- Top member of a gym machine's right lever arm, right as seen from the front, facing the user; holds two handle bars.
- Datum: the knee, where its axis meets that of the diagonal member, a tube 80 mm deep and 40 mm wide. The arm turns 29° there.
- A strut, 80 × 40 mm, meets the underside at 49.5°, centred 163 mm from the knee.
- High bar: 25 mm round, crosses the axis at 293 mm, square to it in the arm's plane.
- Low bar: 25 mm round, crosses at 259 mm toward the machine's middle, tilted 8° upward and 8° toward the free end.
- Both bars pass right through and are welded.
- Load: 800 N on either grip, up to 270 Nm in this member.
- The free end is closed by a welded plate.
- 400 a year.

The member continues the diagonal's 80 × 40 section, so both tubes take the same 14.5° mitre and their walls meet all round. It is S355 tube with a 3 mm wall, powder-coated with the welded arm.

The weakest section is at the low bar's holes, bent sideways: 270 Nm / 5.7 cm³ = 47 MPa.

Each bar passes through two walls, so the walls carry its moment as a pair of forces and the welds don't hold it alone. The 25.4 mm holes leave 0.4 mm for sliding the bars in. The bars cross inside the tube with about 9 mm between them.

The low bar's holes are drilled at its compound angle in a jig, which makes this piece right-handed. The tube is 322 mm long, leaving 16 mm between the high bar's hole and the square end.

The part in CadQuery (millimetres):

```python
"""Right top. z runs rearward from the knee to the free end; -x is up, +y is toward the machine's middle."""

from math import radians, tan
import cadquery as cq

WALL, CORNER = 3, 10  # the round-cornered tube of gym frames
ARM_TUBE = (80, 40)
DIAGONAL_ANGLE, TOP_ANGLE = 43.5, 14.5
TOP_LENGTH = 322
BAR_HOLE = 25.4
HIGH_AT = 293
LOW_AT = 259
LOW_TAIL = 24
LOW_TILT = 8
KNEE_MITRE = (DIAGONAL_ANGLE - TOP_ANGLE) / 2


def low_bar_way(side):
    """The low bar runs inward, and a little up and to the rear."""
    return cq.Vector(-tan(radians(LOW_TILT)), side, tan(radians(LOW_TILT))).normalized()


width, depth = ARM_TUBE
rise = width / 2 * tan(radians(KNEE_MITRE))

bore = (
    cq.Workplane("XY", origin=(0, 0, -width))
    .rect(width - 2 * WALL, depth - 2 * WALL)
    .extrude(TOP_LENGTH + 2 * width)
    .edges("|Z")
    .fillet(CORNER - WALL)
)
high_bar = cq.Workplane("YZ", origin=(0, 0, HIGH_AT)).circle(BAR_HOLE / 2).extrude(width, both=True)
low_bar = (
    cq.Workplane(cq.Plane(origin=(0, 0, LOW_AT), normal=low_bar_way(1)))
    .circle(BAR_HOLE / 2)
    .extrude(LOW_TAIL + WALL, both=True)
)

result = (
    cq.Workplane("XZ")
    .polyline([(-width / 2, -rise), (width / 2, rise), (width / 2, TOP_LENGTH), (-width / 2, TOP_LENGTH)])
    .close()
    .extrude(depth / 2, both=True)
    .edges("|Z")
    .fillet(CORNER)
    .cut(bore)
    .cut(high_bar)
    .cut(low_bar)
)
```
